In a small gear case, a spur pinion sits on a 20 mm gearbox shaft and must not creep off its end. Please design the retaining piece.

The pinion's outer face is the datum. The shaft ends 0.5 mm below it and has an M6 thread, 16 mm deep, in its centre. At that face the pinion's bore is 20 mm wide, and its keyway reaches 12.8 mm from the axis. The case's cover is 7.0 mm above the datum, and whatever holds your piece must fit under it too.

Spur teeth give no real end thrust. The case is packed with grease, and the pinion turns slowly, one and a half turns a second at most. 25 a year.

The 7 mm under the cover governs this part. An M6 button head is 3.3 mm high, which leaves 3.7 mm. I use 3.04 mm sheet, so the screw clears the cover by about 0.7 mm. A cap screw's 6 mm head would not fit.

The disc is 32 mm across. It reaches 3.2 mm past the keyway, so it bears on solid pinion all round and also keeps the key in. Because the shaft ends 0.5 mm below the pinion's face, the screw pulls the disc against the pinion and not against the shaft.

The hole is 6.6 mm, normal clearance for M6. With no end thrust to carry, S235 is strong enough. The disc is laser-cut and zinc-plated.

The part in build123d (millimetres):

```python
"""End washer."""

from build123d import *

STOUT = 3.04
THREADS = {3: (0.5, 3.4, 5.5, 5.7, 2.5), 4: (0.7, 4.5, 7, 7.6, 3), 5: (0.8, 5.5, 8.5, 9.5, 4), 6: (1, 6.6, 10, 10.5, 5),
           8: (1.25, 9, 13, 14, 6), 10: (1.5, 11, 16, 17.5, 8), 12: (1.75, 13.5, 18, 21, 10)}
CUT = Mode.SUBTRACT


def boss(d, start, end, spots=((0, 0),), plane=Plane.XY, mode=Mode.ADD):
    with Locations([plane.location * Pos(x, y, (start + end) / 2) for x, y in spots]):
        Cylinder(d / 2, abs(end - start), mode=mode)


def bore(d, start, end, spots=((0, 0),), plane=Plane.XY):
    boss(d, start, end, spots, plane, CUT)


with BuildPart() as part:
    boss(32, 0, STOUT)
    bore(THREADS[6][1], 0, STOUT)

result = part.part
```
